Job: the first reduction gear of a greased micro servo train. It takes the motor's drive at 65:11 and passes it on at 65:17. It runs free on a fixed, hardened 1.2 pin.

Take z = 0 at the boss that it stands on; mm.

- Driver: 11 teeth, module 0.15, 20 degrees, shift +0.75, tips 2.12, roots 1.4, z -0.13 to 1.67, centres 5.7.
- Driven wheel: 65 teeth, same module and angle, shift -0.75, tips 9.9, z 1.17 to 1.77, centres 6.15.
- The next gear on the pin has its lower face at z 2.07.
- Walls stand 5.05 from the pin's axis.

It runs at about 4,400 rpm on 6.0 V and carries 13 mN m at stall. Bore and teeth must agree within 0.04. Our hobs start at module 0.3. Yearly need: 100,000.

Two sets of module 0.15 teeth have to share one bore. Our hobs don't go that fine, so wheel and pinion are metal injection moulded as one piece in 16MnCr5. The bore is reamed to 1.22 mm, which gives 0.02 mm of play on the pin, and the gear is then case-hardened.

The wheel has 65 teeth, 9.9 mm over the tips, and is 0.6 mm wide. At 13 mN m its teeth carry only 13 / 4.875 = 2.7 N.

The 17-tooth pinion is 3.06 mm across and runs on up, past the driven wheel. Its root circle of 2.3 mm leaves a rim of 0.54 mm. It carries 13 / 1.275 = 10.2 N.

A collar 2.2 mm across and 0.1 mm high keeps the wheel's face off the boss. Overall the gear is 1.93 mm high, which leaves 0.14 mm of end play in the 2.07 mm gap.

The model, in CadQuery:

```python
"""First pinion. In one piece with its wheel; z = 0 is the wheel's underside."""

from math import acos, cos, degrees, pi, radians, sin, tan
import cadquery as cq

FINE, FINE_ANGLE, FINE_SHIFT, FINE_BACKLASH = 0.15, 20, 0.75, 0.03  # the backlash comes off the wheel, so that the pinion keeps its tip
FIRST_TEETH = 17
FINE_WHEEL_TEETH = 65
FIRST_PINION_D = 3.06
WHEEL_D = 9.9
ROOT_ROUNDING = 0.3  # of the module
ROOT_ROOM = 0.05
FINE_W = 0.6
FIRST_Z = 15.5
WHEEL_GAP = 0.4
SECOND_Z = FIRST_Z + FINE_W + WHEEL_GAP  # the wheels' undersides
THIRD_Z = SECOND_Z + FINE_W + WHEEL_GAP
END_PLAY = 0.07  # at each thrust face; with all of it taken up, at least 0.09 is left between the wheels
RUNNING = 0.02
THRUST_D, THRUST_H = 2.2, 0.1  # the collar that each gear on the pin stands on
EDGE_BREAK = 0.1
PIN_D = 1.2


def polar(r, angle):
    return r * cos(radians(angle)), r * sin(radians(angle))


def gear(module, angle, teeth, shift, tip_d, root_d, backlash=0.0):
    """An involute spur gear with round roots, one tooth on +X; each flank is two arcs."""
    alpha, pitch, tip_r, root_r = radians(angle), 360 / teeth, tip_d / 2, root_d / 2
    base_r = module * teeth / 2 * cos(alpha)
    foot_r = max(base_r, root_r + ROOT_ROUNDING * module)
    flank = [foot_r + (tip_r - foot_r) * share for share in (0, 0.1, 0.3, 0.6, 1)]

    def edge(r, tooth, side):
        pressure = acos(min(base_r / r, 1))
        half = (pi / 2 + 2 * shift * tan(alpha) - backlash / module) / teeth + (tan(alpha) - alpha) - (tan(pressure) - pressure)
        return polar(r, tooth * pitch + side * degrees(half))

    outline = []
    for k in range(teeth):
        outline += [*(edge(r, k, -1) for r in flank), polar(tip_r, k * pitch), *(edge(r, k, 1) for r in reversed(flank)), polar(root_r, (k + 0.5) * pitch)]
    outline.append(outline[0])
    sketch = cq.Workplane("XY").moveTo(*outline[0])
    for k in range(0, len(outline) - 1, 2):
        sketch = sketch.threePointArc(outline[k + 1], outline[k + 2])
    return sketch.close()


def wheel_root_d(module, teeth, shift):
    return module * (teeth - 2.5 + 2 * shift)


def pinion_root_d(module, teeth, wheel_teeth, root_room=ROOT_ROOM):
    """No deeper than the wheel's tips need, which leaves the most rim round the bore."""
    return module * (teeth + wheel_teeth) - WHEEL_D - 2 * root_room


def fine_wheel_teeth():
    return gear(FINE, FINE_ANGLE, FINE_WHEEL_TEETH, -FINE_SHIFT, WHEEL_D, wheel_root_d(FINE, FINE_WHEEL_TEETH, -FINE_SHIFT), FINE_BACKLASH)


def fine_pinion_teeth(teeth, tip_d):
    return gear(FINE, FINE_ANGLE, teeth, FINE_SHIFT, tip_d, pinion_root_d(FINE, teeth, FINE_WHEEL_TEETH))


def running_bore(d, bottom, top):
    """A gear's bore, with a lead-in at each end."""
    return (
        cq.Workplane("XZ")
        .polyline([(0, bottom), (d / 2 + EDGE_BREAK, bottom), (d / 2, bottom + EDGE_BREAK), (d / 2, top - EDGE_BREAK), (d / 2 + EDGE_BREAK, top), (0, top)])
        .close()
        .revolve(360, (0, 0, 0), (0, 1, 0))
    )


top = THIRD_Z - THRUST_H - END_PLAY - FIRST_Z
pinion = (
    cq.Workplane("XY")
    .circle(THRUST_D / 2)
    .extrude(-THRUST_H)
    .union(fine_wheel_teeth().extrude(FINE_W))
    .union(fine_pinion_teeth(FIRST_TEETH, FIRST_PINION_D).extrude(top))
    .cut(running_bore(PIN_D + RUNNING, -THRUST_H, top))
)

result = pinion
```
